In a motor with no internal power leads, three flat forks rise from a circuit board through the rear bracket and receive the connector's pins. This part holds the forks upright and keeps the phases apart. Heights are above the board, widths from the middle fork.

- Forks: 3.7 mm apart, 0.61 mm thick. Shanks are 1 mm wide, shoulders 1.8 mm wide rest at 6.5 mm, and heads 2.4 mm wide end at 19.4 mm. Each side opens 0.1 mm.
- Pins: 1 mm in diameter, square to the forks' faces. They descend from above to a height of 17.4 mm.
- The bracket's earthed window is 12.45 x 3.75 mm at a height of 10.7 mm and widens towards the board.
- An earth fork stands 7.4 mm from the middle one.
- 200 V working, 1500 V test; beside a winding at 105 °C.
- 60,000 a year.

The part must insulate, stay stiff when warm and slip through a narrow window. I mould it in glass-filled PBT, flame-rated V0.

It is a block 12.3 x 3.6 mm at the foot and 21.4 mm high. The sides taper by 0.6 degrees, which frees it from the mould and leaves almost 0.2 mm a side in the window. The walls end 2 mm above the fork tips, to lengthen the path between phases and to the earth fork.

Each fork has a tunnel 2.85 x 1.45 mm at its mouth, wide enough for the head to open. Its floor is at 6.5 mm, where the fork's shoulders land. Below that a 1.15 mm round hole takes the shank. The shank's diagonal is 1.17 mm, so its corners bite lightly.

Slots across the block let the pins down. They are 2.2 mm wide at the top, narrow as they go, and end at 16.1 mm, 0.8 mm below the seated pin.

CAD program (build123d, mm):

```python
"""Contact carrier. Stands on the wiring board and reaches through the rear bracket, with a tunnel for each phase."""

import math
from build123d import *

NECK = 10.5
FRAME_L = 51
HOUSING_L = 8.5
BRACKET_L = 5.5
MOULD_DRAFT = 0.6
GASKET_GAP = 0.8
AT_FRAME = NECK
AT_HOUSING = AT_FRAME + FRAME_L
AT_BRACKET = AT_HOUSING + HOUSING_L
AT_GASKET = AT_BRACKET + BRACKET_L
AT_COVER = AT_GASKET + GASKET_GAP
SHEET_T = 0.5
SHEETS = 82
AT_STACK = 18.4
REST_END = 6.2
WIRING_T = 1.2
STACK = SHEETS * SHEET_T
AT_STACK_END = AT_STACK + STACK
AT_WIRING = AT_STACK_END + REST_END
PEDESTAL_Z = 7.6
WAY_PITCH = 3.7
WAY_Y = 0.3
FORK_NOSE = 2
SHANK_HOLE = 1.15
CARRIER_W, CARRIER_H, CARRIER_BASE, TUNNEL_W, TUNNEL_H, PIN_WAY = 12.3, 3.6, 6.5, 2.85, 1.45, 1.8
BARRIER = 2  # the carrier's walls stand this far beyond the phases' forks, and part them from each other and from the earth
AT_CARRIER = AT_WIRING + WIRING_T
AT_PINS = AT_COVER + PEDESTAL_Z + WAY_Y


def level(z):
    return Plane.XY.offset(z)


def rounded_box(z, place, width, height, radius):
    with BuildSketch(level(z)) as sketch:
        with Locations(place):
            RectangleRounded(width, height, radius)
    return sketch.sketch


def circles(plane, places, diameter):
    with BuildSketch(plane) as sketch:
        with Locations(*places):
            Circle(diameter / 2)
    return sketch.sketch


def drafted(sketch, amount, angle, end_radius=0):
    """The sketch extruded, narrowing by the draft angle as it goes, and rounded at its far end."""
    with BuildPart() as solid:
        for face in sketch.faces():
            way = face.normal_at() * math.copysign(1, amount)
            prism = Solid.extrude(face, way * abs(amount))
            add(prism.draft([f for f in prism.faces() if abs(f.normal_at().dot(way)) < 0.01], Plane(face.center(), z_dir=way), angle))
        if end_radius:
            fillet(solid.edges().group_by(Axis((0, 0, 0), way))[-1], end_radius)
    return solid.part


PIN_REACH = AT_PINS - AT_CARRIER
CARRIER_L = PIN_REACH + FORK_NOSE + BARRIER
CARRIER_WAYS = [(k * WAY_PITCH, 0) for k in (-1, 0, 1)]

with BuildPart() as carrier:
    add(drafted(rounded_box(0, (0, 0), CARRIER_W, CARRIER_H, 0.8), CARRIER_L, MOULD_DRAFT))
    chamfer(carrier.edges().group_by(Axis.Z)[-1], 0.3)
    for place in CARRIER_WAYS:
        add(drafted(rounded_box(CARRIER_L, place, TUNNEL_W, TUNNEL_H, 0.3), CARRIER_BASE - CARRIER_L, MOULD_DRAFT), mode=Mode.SUBTRACT)
        add(drafted(rounded_box(CARRIER_L, place, PIN_WAY + 0.4, 2 * CARRIER_H, 0.3), PIN_REACH - 1.3 - CARRIER_L, 3), mode=Mode.SUBTRACT)
    extrude(circles(level(0), CARRIER_WAYS, SHANK_HOLE), amount=CARRIER_BASE, mode=Mode.SUBTRACT)

result = carrier.part
```
